- A sheet pallet on rollers is locked in place by a bolt that rises through its rail. This part is the pallet's side of that lock.
- The bolt is 20 mm in diameter. It keeps its full size up to 20 mm above the rail's top, and then tapers to 8 mm at 37 mm.
- The pallet's flat steel side lies 87.5 mm inboard of the bolt's axis. A fixed wall lies 52.5 mm outboard of it.
- The pallet may stand up to 3 mm off sideways, and must not be forced straight. Lengthwise it may stop up to 6 mm off, and must then be held within 0.5 mm.
- The part passes over the rail without touching it. Its underside lies 6 mm above the rail's top.
- Worst load: 6.5 kN lengthwise, if the drive pulls against the lock.
- Two pallets a machine, 80 parts a year.

The bolt should locate the pallet along the rails and leave it free across them, so the hole is a slot. It is 20.5 wide lengthwise, which leaves 0.25 each way. Across, it gives over 4 mm each way. The bolt's 8 mm tip finds the slot from 6 mm off, and its cone rolls the pallet home.

The body is a 120 × 120 piece of 20 mm flat bar, welded to the pallet's side. It ends 20 mm short of the fixed wall. At the weld, 6.5 kN on an 87.5 mm lever gives 569 N m. The section is 20 × 120, so the stress is only 12 MPa. The bolt's edge is what wears the slot, and S355 resists that better than S235.

The bar is sawn to length. The slot is milled, because its width is the lock's accuracy.

The part in CadQuery (millimetres):

```python
"""Lock lug. Its slot lies across the rails, so that the bolt enters wherever the pallet stands within its rollers' side play.

The origin lies on the bolt's axis, in the lug's underside, 6 above the rail's top; x points to the fixed wall, y along the rails.
"""

import cadquery as cq

WEB_INNER = 1250
PALLET_W = 2220
RAIL_BAR = (105, 40)
LOCK_D = 20
LOCK_PLAY = 0.5
LOCK_LUG = (120, 120, 20)
LOCK_SLOT = 8

RAIL_X = WEB_INNER - RAIL_BAR[0] / 2

w, length, t = LOCK_LUG
slot_w = LOCK_D + LOCK_PLAY

result = (
    cq.Workplane("XY", origin=(PALLET_W / 2 - RAIL_X, 0, 0))
    .box(w, length, t, centered=(False, True, False))
    .cut(cq.Workplane("XY").slot2D(LOCK_SLOT + slot_w, slot_w).extrude(t))
)
```
